This cover closes the +y side of the swing drive on top of a ball launcher. It goes on after the wiring is plugged in, and must come off without disturbing the opposite cover, which it meets at y = 0.

Datum: swing axis, z = 0 at the foot of the bearing housing, x forward. The housing is 75 mm round from z 17 to 59, with an M3 thread facing +y at z 35. A warm stepper motor, 42.3 square, hangs at x -62 from z 25 to 59, under a 3 mm plate that reaches x -84 and y 34.5 there, and is 75.6 mm round about the swing axis. Below the housing, a 54 mm neck and a 6 mm cable (x 33, y 3) come through.

A lid closes the top. Its lower edge, at z 75, lies just outside this cover's, so the lid hangs on its screws. Its tabs, with faces at y 37.85, take 2.2 mm tapping screws at x -69 and -24, z 70. Stay inside the lid's edge: y 43.5, x -95. No load but the lid and handling. 3,000 a year.

A thin shell that carries only a light lid suits ABS. The wall is 2.5 mm with 1° of draft, and the piece is drawn straight off the joint face at y = 0, so the core also forms its half of the floor openings for neck and cable.

The front is round about the swing axis at 41 mm radius and clears the 75 mm housing. The flat side stands at y 40.5, outside the motor plate and inside the lid's edge. Its inner face, at y 38, clears the round part of the plate by only 0.2 mm.

One M3 screw goes into the housing. An 8 mm boss fills the space between skin and housing there, so tightening does not dent the side. Two small screws into the lid's tabs hold the upper rear. With these three out, the half comes away sideways and the plugs are in reach.

Six slots, 12 x 1.8 mm, in a low cone beside the stepper let its heat out. A raised face, 1.2 mm proud at the front, wraps round the nose and sweeps down toward the rear.

The part in CadQuery (millimetres):

```python
"""Swing box far half. Here z is 801 more than in the brief: the foot of the bearing housing lies at z = 801."""

from math import atan2, cos, radians, tan
import cadquery as cq

WALL = 2.5  # mouldings
DRAFT = 1
CLEAR = {3: 3.4, 4: 4.5, 5: 5.5}  # clearance holes, ISO 273
NECK_D = 54.2
BOX_R, BOX_HALF, BOX_Z, BOX_TOP = 41, 40.5, 798, 876
BOX_SIDE = [(-86, 803, 13), (-36.5, 803), (-34.5, BOX_Z), (60, BOX_Z), (60, BOX_TOP + 12), (-93, BOX_TOP + 12)]
BOX_CHIN = [(-24, BOX_Z), (50, BOX_Z), (50, BOX_TOP - 1), (42, BOX_TOP - 1), (-16, 814), (-24, 808)]
VENT_AT, VENT_R = (-53, 840), 23
BOX_SCREW_Z, LID_SCREWS = 836, [(-69, 871), (-24, 871)]
HOUSING_D = 75


def outline(corners, y, grow=0.0):
    """A closed wire at y through counterclockwise corners (x, z) or (x, z, radius), moved outward by grow."""
    spots = [cq.Vector(c[0], c[1]) for c in corners]
    turns = []
    for k, corner in enumerate(corners):
        come = (spots[k] - spots[k - 1]).normalized()
        go = (spots[(k + 1) % len(spots)] - spots[k]).normalized()
        angle = atan2(come.cross(go).z, come.dot(go))
        out = cq.Vector(come.y + go.y, -come.x - go.x).normalized()
        tip = spots[k] + out * (grow / cos(angle / 2))
        r = corner[2] + grow if len(corner) > 2 else 0
        leg = r * tan(angle / 2)
        turns.append((tip - come * leg, tip - out * (r * (1 / cos(angle / 2) - 1)), tip + go * leg, r))
    first = turns[0][2]
    path = cq.Workplane("XZ", origin=(0, y, 0)).moveTo(first.x, first.y)
    for start, middle, end, r in turns[1:] + turns[:1]:
        path = path.lineTo(start.x, start.y)
        if r:
            path = path.threePointArc((middle.x, middle.y), (end.x, end.y))
    return path.close().val()


def lens(corners, half, grow=0.0):
    """An outline in x and z that runs from a parting at y = 0 and narrows by the draft."""
    slim = grow - half * tan(radians(DRAFT))
    return cq.Workplane(obj=cq.Solid.makeLoft([outline(corners, 0, grow), outline(corners, half, slim)], True))


def round_nose(r, rear, top):
    """A prism that is round toward +x about the swing axis."""
    return (
        cq.Workplane("XY", origin=(0, 0, BOX_Z - 5))
        .moveTo(rear, -r)
        .lineTo(0, -r)
        .threePointArc((r, 0), (0, r))
        .lineTo(rear, r)
        .close()
        .extrude(top - BOX_Z + 5)
    )


def box_body(inset, top):
    return (
        lens(BOX_SIDE, BOX_HALF - inset, -inset)
        .edges()
        .filter(lambda e: e.Center().y > BOX_HALF - 3 and e.Center().x < -40 and e.Center().z < BOX_TOP)
        .fillet(4.5 - inset)
        .intersect(round_nose(BOX_R - inset, -120, top))
    )


def box_openings():
    """In the floor, for the neck and the harness."""
    floor = cq.Workplane("XY", origin=(0, 0, BOX_Z - 1))
    neck = floor.circle((NECK_D + 0.2) / 2).extrude(5)
    harness = floor.center(28.75, 2.5).rect(17.5, 13).extrude(5, combine=False).edges("|Z").fillet(3)
    return neck.union(harness)


vx, vz = VENT_AT

half = box_body(0, BOX_TOP)
half = half.union(round_nose(BOX_R + 1.2, -30, BOX_TOP).intersect(lens(BOX_CHIN, 45)))
half = half.union(
    cq.Workplane(obj=cq.Solid.makeCone(VENT_R, 3, 1.9, cq.Vector(vx, BOX_HALF, vz), cq.Vector(0, 1, 0)))
)
half = half.cut(box_body(WALL, BOX_TOP + 20)).cut(box_openings())

boss = (
    cq.Workplane("XZ", origin=(0, HOUSING_D / 2, BOX_SCREW_Z))
    .circle(4)
    .extrude(-(BOX_R + 1.3 - HOUSING_D / 2))
)
half = half.union(boss)

slots = (
    cq.Workplane("XZ", origin=(vx, BOX_HALF, vz))
    .polarArray(13, 0, 360, 6)
    .slot2D(12, 1.8)
    .extrude(4, both=True)
)
half = half.cut(slots)

half = half.cut(cq.Workplane("XZ").center(0, BOX_SCREW_Z).circle(CLEAR[3] / 2).extrude(-45))
half = half.cut(cq.Workplane("XZ").pushPoints(LID_SCREWS).circle(2.5 / 2).extrude(-45))

result = half
```
